A wall-climbing hull-cleaning robot has two drive units, one each side, joined by a single round tube that also carries the centre frame. Design that tube; 200 a year.

Datum: the tube's middle, x along it, y forward, z up.
- Every clamp on it is bored 40 mm.
- Drive-unit clamps, up to 112 mm wide, sit at x = ±310. Four M8 screws of class 80 draw each one tight, and an 8 mm pin enters it from straight behind, to stop it turning.
- Frame flanges, bored 40.3 mm, are welded on from x = ±71 to ±79.
- End posts clamp from x = ±426 to ±476.
- M8 lifting eyes pass through at x = ±228 and ±392, leaning 30° back from upright.
- Each drive unit loads the tube with up to 1.8 kN fore and aft and 360 N m of twist.
- Salt spray and dirty water all day.

The clamps fix the outside at 40 mm and the posts fix the length at 952 mm. Material and wall are left to choose. Salt water and the welded flanges point to 316 stainless, as stock tube.

The worst section is at the flange, 231 mm from the drive unit's load. With a 4 mm wall, bending gives 1,800 x 231 / 3,710 = 112 MPa and the twist 360,000 / 7,419 = 49 MPa. Together that is about 140 MPa, where annealed 316 yields near 205. A 2 mm wall would reach 240 MPa and fail.

The pin can't hold the twist alone: it would take 360,000 / 20 = 18 kN, which puts 18,000 / (8 x 4) = 560 MPa on the edge of its hole. The clamp's grip has to do most of it. Four M8 screws at 15 kN each, with a friction of 0.15, hold 2 x 0.15 x 60,000 x 20 = 360,000 N mm, or 360 N m. The pin adds 205 x 8 x 4 x 20 = 131,000 N mm, or 131 N m, before its hole yields. So the screws must be tightened to the full 15 kN, with a torque wrench.

The tube is sawn, then drilled in one jig, which keeps the holes' angles true to each other. The four eye holes are 8.5 mm and go through both walls. The two pin holes are 8.2 mm, for a pin pushed in by hand, and go through the rear wall only. None of them lies at the flange, where bending is greatest.

The part in CadQuery (millimetres):

```python
"""Cross tube."""

from math import cos, radians, sin
import cadquery as cq

MODULE_X = 310  # middle of each drive module
PIN_HOLE = 8.2  # for an 8 mm pin that is pushed in by hand
TUBE_D, TUBE_WALL, TUBE_L = 40, 4, 952
EYE_FROM_MODULE, EYE_LEAN, EYE_HOLE = 82, 30, 8.5
RIGHT = (1, 0, 0)

EYE_X = [m + e for m in (-MODULE_X, MODULE_X) for e in (-EYE_FROM_MODULE, EYE_FROM_MODULE)]
EYE_WAY = (0, -sin(radians(EYE_LEAN)), cos(radians(EYE_LEAN)))

tube = (
    cq.Workplane("YZ")
    .circle(TUBE_D / 2)
    .circle(TUBE_D / 2 - TUBE_WALL)
    .extrude(TUBE_L / 2, both=True)
)

eye_holes = (
    cq.Workplane(cq.Plane((0, 0, 0), RIGHT, EYE_WAY))
    .pushPoints([(x, 0) for x in EYE_X])
    .circle(EYE_HOLE / 2)
    .extrude(TUBE_D, both=True)
)

# for the pins of the drive-unit clamps, rear wall only
pin_holes = (
    cq.Workplane("XZ")
    .pushPoints([(x, 0) for x in (-MODULE_X, MODULE_X)])
    .circle(PIN_HOLE / 2)
    .extrude(TUBE_D)
)

result = tube.cut(eye_holes).cut(pin_holes)
```
